A hollow shaft links a small motor to a strain wave gear and a brake clutch. It runs at 3,000 rpm and passes 1 N m at peak. A 13 mm tube turns slowly inside it.

Positions are from the front bearing's front face, toward the rear:

- Gear cam: 18 mm bore with two flats 16.44 mm apart, from −15.5 to −6 mm.
- Grease seal: a lip for 19 mm, between −5.5 and −1.5 mm.
- Two bearings, 20 × 32 × 7 mm, at 0 and 28 mm.
- Rotor: 24 mm bore, from 12 to 23 mm, fitted from the rear.
- Two clutch washers: 19.1 mm bore with flats 17.54 mm apart, within 39.5 to 44 mm, under 110 N.
- A hub with an M17 × 0.75 thread seats on a shoulder at 45.3 mm. The shaft must end before 50.1 mm.
- Annual need: 2,400.

Torque hardly matters here. At the flatted nose the thinnest wall is 1.2 mm, and a plain tube of that wall sees only about 2.5 MPa at 1 N m. Wear and fits decide. I take tempered 42CrMo4 bar, turned and threaded, harden the seal's track by induction and grind the seats.

The 14 mm bore leaves 0.5 mm round the inner tube. Diameters fall away from the middle, so everything slides on from its own end. The rotor passes the 20 mm rear seat and stops against a 25.5 mm collar. The bearings stop against 23 mm shoulders, on seats of 20.01 mm for a light press.

Flats 0.8 mm deep drive the cam at the front and the washers at the rear. The first washer rests on the step at 39.5 mm. A 1.3 mm relief behind the thread lets the hub reach its shoulder. The shaft ends at 49.8 mm.

The part in build123d (millimetres):

```python
"""Small motor shaft. Z runs along it toward the rear; the front bearing's front face is at z = -18."""

from build123d import *

EDGE = 0.5  # the front bearing's seat starts this far ahead of the bearing; the shaft's own chamfer is set below
FIT = 0.04
FLAT = 0.8  # depth of the flats on the motor shaft
BEARING_W, TUBE_BEARING_W = 7, 5
PLATE_T = 4
SLEEVE_FLANGE_T = 5
BRAKE_PLATE_T = 3
STAR_T = 1.5
CLUTCH_T = 1.5
HUB_RELIEF = 1.3
HUB_THREAD_L = 4.8
RING_T = 1.5
READER_GAP = 1.4
BOARD_T = 1.6
LOWER_PILLAR = 18
MIDDLE_PILLAR = 8


class Size:
    """The sizes of a joint, and the places along its axis that follow from them."""

    def __init__(self, **sizes):
        vars(self).update(sizes)
        self.mouth = -self.out + self.rim_t + self.gap
        self.band_foot = self.rim_t - self.band_lap
        self.gear_face = self.mouth - 2
        self.gear_flange = self.gear_face + self.gear_body_l
        self.gear_back = self.gear_flange + self.gear_flange_t
        self.sleeve_face = self.gear_back + PLATE_T
        self.shoulder = self.sleeve_face + SLEEVE_FLANGE_T
        self.shoulder_top = self.shoulder + self.shoulder_t
        self.nose = self.gear_back - 6
        self.nose_end = self.gear_back + 3
        self.front_bearing = self.gear_back + 9
        self.stator = self.front_bearing + BEARING_W + 1 - self.overhang
        self.stack = self.stator + self.winding
        self.rotor_seat = self.stack + self.overhang
        self.stator_end = self.stack + self.stack_l + self.winding
        self.rear_bearing = self.stator_end + 1
        self.back = self.rear_bearing + BEARING_W + 2
        self.deck = self.back + BRAKE_PLATE_T
        self.star = self.deck + 1
        self.clutch = self.star - CLUTCH_T
        self.spring = self.star + STAR_T + CLUTCH_T
        self.hub = self.spring + 0.3
        self.encoder_board = self.deck + LOWER_PILLAR
        self.hub_end = self.encoder_board - READER_GAP - RING_T
        self.tube_bearing = self.hub_end - TUBE_BEARING_W
        self.hub_seat = self.tube_bearing - HUB_THREAD_L
        self.output_ring = self.encoder_board + BOARD_T + READER_GAP
        self.tube_end = self.output_ring + 5
        self.drive_board = self.encoder_board + BOARD_T + MIDDLE_PILLAR
        self.drive_top = self.drive_board + BOARD_T
        self.tube_start = self.gear_face - self.tube_grip - 1.5
        self.grommet_top = self.drive_top + self.grommet_neck
        self.cap_boss = self.drive_top + self.cap_pillar


SMALL = Size(
    name="Small", barrel_d=84, seam_d=81, swell=-10, out=71, port=42.5, rim_t=3.5, gap=5.5, band_lap=1.5, rim=42, cap=65, cap_round=8, pillar_r=33, port_draft=1.1, blend=3,
    wall=3.5, cap_wall=1.6, bolt=3, bolt_l=10, bolt_r=34, eye_d=8, key=3, key_l=10, key_seat=1.8, key_room=1.4, pilot_d=56, spigot=2, floor_r=39.6, shoulder_t=10,
    gear_d=74, gear_body_d=62, gear_body_l=29, gear_flange_t=8, gear_pilot_d=48, gear_boss_d=40, race_r=24, spline_d=43,
    gear_screw=3, gear_screw_l=25, gear_screws=8, gear_screw_r=34, cartridge_screw_l=16,
    output_screw=5, output_screw_l=12, output_screws=6, output_screw_r=13.5,
    sleeve_d=60, stator_d=55, stack_l=11, overhang=0, winding=4, rotor_d=32, rotor_bore=24, lead_r=24.5, lead_d=5, plate_screw_r=26,
    shaft_d=20, shaft_bore=14, nose_d=18, land_d=19, hub_thread=17, bearing_d=32, seal_d=27, boss_d=38, plate_r=31, brake_r=21,
    tube_d=13, tube_bore=10, tube_collar_d=15.5, tube_grip=5, tube_bearing_d=21, clutch_d=29, hub_d=29, hub_flats=27, hub_neck=22,
    ring_d=29, ring_bore=25, pole_w=1.28, grommet_d=10, grommet_bore=2.2, grommet_neck=3, band_stretch=1.5, cap_pillar=7,
    board_r=37, tab_r=24, tube_socket_r=22, rim_socket_r=23, motor_socket_r=25,
)


def steps(start, *lands):
    """The (r, z) outline of a stepped round; each land is (diameter, z at its end)."""
    points = []
    for diameter, end in lands:
        points += [(diameter / 2, start), (diameter / 2, end)]
        start = end
    return points


def half_section(outside, inside, edge=EDGE):
    """The closed (r, z) section of a turned piece, with its square outer corners chamfered."""
    loop, points = [Vector(p) for p in outside + inside[::-1]], []
    for before, corner, after in zip(loop[-1:] + loop, loop, loop[1:] + loop[:1]):
        come, go = corner - before, after - corner
        if corner.X > 0 and come.normalized().cross(go.normalized()).Z > 0.99:
            side = min(come.length, go.length)
            size = side if side < 0.49 else min(edge, round(0.58 * side, 2))
            points += [corner - come.normalized() * size, corner + go.normalized() * size]
        else:
            points.append(corner)
    return list(dict.fromkeys((round(p.X, 3), round(p.Y, 3)) for p in points))


def section_face(points):
    with BuildSketch(Plane.XZ) as face:
        with BuildLine():
            Polyline(*points, close=True)
        make_face()
    return face.sketch


def round_bar(diameter, start, end, mode=Mode.ADD):
    with Locations((0, 0, (start + end) / 2)):
        Cylinder(diameter / 2, abs(end - start), mode=mode)


def plain_ring(outer, inner, start, end):
    with BuildPart() as ring:
        round_bar(outer, start, end)
        round_bar(inner, start, end, Mode.SUBTRACT)
    return ring.part


def shaft_end(s):
    return s.tube_bearing - 0.3


def shaft_lands(s):
    """The ground diameters, (diameter, start, end): nose, seal track, the two bearing seats (k5) and the clutch's land."""
    seat = s.shaft_d + 0.01
    return [(s.nose_d - FIT, s.nose, s.nose_end), (s.land_d - FIT, s.nose_end, s.front_bearing - EDGE), (seat, s.front_bearing - EDGE, s.front_bearing + BEARING_W),
            (seat, s.rear_bearing, s.clutch), (s.land_d - FIT, s.clutch, s.hub_seat)]


def relief_d(s):
    return s.hub_thread - 1


def motor_shaft_section(s, stock=0):
    nose, track, front, rear, land = [(diameter + 2 * stock, end) for diameter, _, end in shaft_lands(s)]
    middle = (s.shaft_d + 3, s.rotor_seat - 2), (s.rotor_bore + 1.5, s.rotor_seat), (s.rotor_bore - FIT, s.stack + s.stack_l), (s.shaft_d + 3, s.rear_bearing)
    return half_section(steps(s.nose, nose, track, front, *middle, rear, land, (s.hub_thread, shaft_end(s))), steps(s.nose, (s.shaft_bore, shaft_end(s))), 0.15)


def shaft_flats(s):
    """(across flats, start, end) of the flats that drive the wave generator and the brake's clutch washers."""
    return (s.nose_d - 2 * FLAT, s.nose, s.nose_end), (s.land_d - 2 * FLAT, s.clutch, shaft_end(s))


s = SMALL

with BuildPart() as shaft:
    revolve(section_face(motor_shaft_section(s)), Axis.Z)
    add(plain_ring(s.shaft_d, relief_d(s), s.hub_seat, s.hub_seat + HUB_RELIEF), mode=Mode.SUBTRACT)
    for across, start, end in shaft_flats(s):
        with Locations((0, 0, start)), PolarLocations(across / 2, 2):
            Box(3, s.shaft_d, end - start, align=(Align.MIN, Align.CENTER, Align.MIN), mode=Mode.SUBTRACT)

result = shaft.part
```
